Design the piece that joins a robot's forearm to the reducer that rolls its wrist. Measure z from the forearm's front face, toward the hand.

Forearm side: a Ø180 bore 8 mm deep, twenty M8 threads on Ø216, and a 6 mm pin at radius 108. Reducer side: the fixed hub's face is at z = 26, with a Ø140 spigot, twelve M10 threads on Ø100 reached from the rear, and a slip hole for a 6 mm pin at radius 50, opposite the other. A hard steel ring, Ø76 to Ø124 and 5 mm thick, lies under the M10 heads. The reducer's case turns: Ø170 from z = 34, Ø202 from z = 56, with sixteen M8 screw heads on Ø186 that reach back to z = 48. A zero mark on it at z = 38 must be found through an M8 gauge cartridge from the side. A Ø35 shaft passes through the middle and needs a 47 × 7 oil seal at the rear.

The joint carries 2.3 kN m of bending and 3 kN m of peak torque. The outside must be washable. Yearly need: 1,500.

All the fits share one axis, so this is a lathe part, turned in two chuckings from 6061-T6 and then drilled. It sits far out on the arm, where weight costs torque: it comes to about 3.7 kg, against nearly 11 in steel.

A solid web from z = −6 to 26 carries the load from the inner screw ring to the outer one. The M10 screws pass through its 32 mm. At a friction of 0.15, 3 kN m asks 33 kN of each; on bare aluminium their heads would press with about 310 MPa, more than it bears, so the steel ring must not be left out. The flange is Ø232 and 28 mm thick, and a spigot with 0.06 mm of play centres it in the forearm.

In front, a Ø202 neck reaches to z = 46. It shields the turning case with 2 mm of air round it, 10 mm before the flange and 2 mm before the flange's screw heads, and holds the M8 gauge thread. The seal sits in a Ø47 bore against a Ø41 shoulder. The flange's edges are broken by 0.4 mm, because hands meet them.

CAD program (FreeCAD, mm):

```python
"""Wrist rear housing."""

import math
import FreeCAD as App
import Part
from FreeCAD import Vector

UP = Vector(0, 0, 1)
DOWN = Vector(0, 0, -1)
FORE = Vector(1, 0, 0)
CLEARANCE = {8: 9, 10: 11}
LEAD = 0.8  # lead-in of bores and spigots
BREAK = 0.4  # chamfer on cut edges that a hand meets
GAUGE_L = 14
ZERO_Z = 12
DOWELS = {6: 16}  # ISO 2338: diameter, length; half stands in each piece
PLAY = 0.06  # off the diameter of a spigot or journal, and the gap of a bonded seat
SLIP = 0.02  # a dowel's hole is so much under the pin's size to hold it, or over it to let it slip


def polar(r, angle):
    return r * math.cos(math.radians(angle)), r * math.sin(math.radians(angle))


def ring(d, count):
    return [polar(d / 2, 180 / count + 360 * k / count) for k in range(count)]


def hole(x, y, z, way, d, depth):
    """A hole that goes in against way, the direction out of the metal."""
    return Part.makeCylinder(d / 2, depth + 1, Vector(x, y, z) + way, -way)


def dowel_hole(x, y, z, way, d, tight=False):
    """Reamed; a dowel is pressed into the tight one and slips into the other."""
    bore = d - SLIP if tight else d + SLIP
    depth = DOWELS[d] / 2 + 2
    tip = Part.makeCone(bore / 2, 0, bore / 2 / math.tan(math.radians(59)), Vector(x, y, z) - way * depth, -way)
    return hole(x, y, z, way, bore, depth).fuse(tip)


REACH = 1100
GEAR_HUB, GEAR_CASE = 140, 170
HUB_CIRCLE = 100
ARM_FRONT = 650
ARM_D = 232
ARM_SPIGOT = 180
WRIST_CIRCLE = 216
WRIST_SCREWS = ring(WRIST_CIRCLE, 20)
WRIST_BACK, A4_X, HOUSING_FLANGE, NECK_D, A4_SEAL = ARM_FRONT - REACH, -424, 28, 202, (35, 47, 7)

HUB_FLOOR = A4_X - WRIST_BACK
HOUSING_L = HUB_FLOOR + 20

# (radius, height) from the lower end to the upper, outside and inside
spigot_r, flange_r, neck_r = (ARM_SPIGOT - PLAY) / 2, ARM_D / 2, NECK_D / 2
outside = [
    (spigot_r - LEAD, -6),
    (spigot_r, -6 + LEAD),
    (spigot_r, 0),
    (flange_r - BREAK, 0),
    (flange_r, BREAK),
    (flange_r, HOUSING_FLANGE - BREAK),
    (flange_r - BREAK, HOUSING_FLANGE),
    (neck_r, HOUSING_FLANGE),
    (neck_r, HOUSING_L - LEAD),
    (neck_r - LEAD, HOUSING_L),
]
seal_r, hub_r, case_r = A4_SEAL[1] / 2, GEAR_HUB / 2, (GEAR_CASE + 4) / 2
inside = [
    (seal_r + LEAD, -6),
    (seal_r, -6 + LEAD),
    (seal_r, A4_SEAL[2] - 5),
    (seal_r - 3, A4_SEAL[2] - 5),
    (seal_r - 3, HUB_FLOOR),
    (hub_r, HUB_FLOOR),
    (hub_r, HUB_FLOOR + 5),
    (case_r, HUB_FLOOR + 5),
    (case_r, HOUSING_L - LEAD),
    (case_r + LEAD, HOUSING_L),
]
points = [Vector(r, 0, z) for r, z in outside + inside[::-1]]
section = Part.Face(Part.makePolygon(points + points[:1]))
housing = section.revolve(Vector(0, 0, 0), UP, 360)

tools = [hole(x, y, HOUSING_FLANGE, UP, CLEARANCE[8], HOUSING_FLANGE + 1) for x, y in WRIST_SCREWS]
tools += [hole(x, y, -6, DOWN, CLEARANCE[10], HUB_FLOOR + 7) for x, y in ring(HUB_CIRCLE, 12)]
tools.append(hole(neck_r, 0, HUB_FLOOR + ZERO_Z, FORE, 8, GAUGE_L + 3))
tools.append(dowel_hole(-HUB_CIRCLE / 2, 0, HUB_FLOOR, UP, 6, tight=True))
tools.append(dowel_hole(WRIST_CIRCLE / 2, 0, 0, DOWN, 6))

result = housing.cut(tools)
Part.show(result)
```
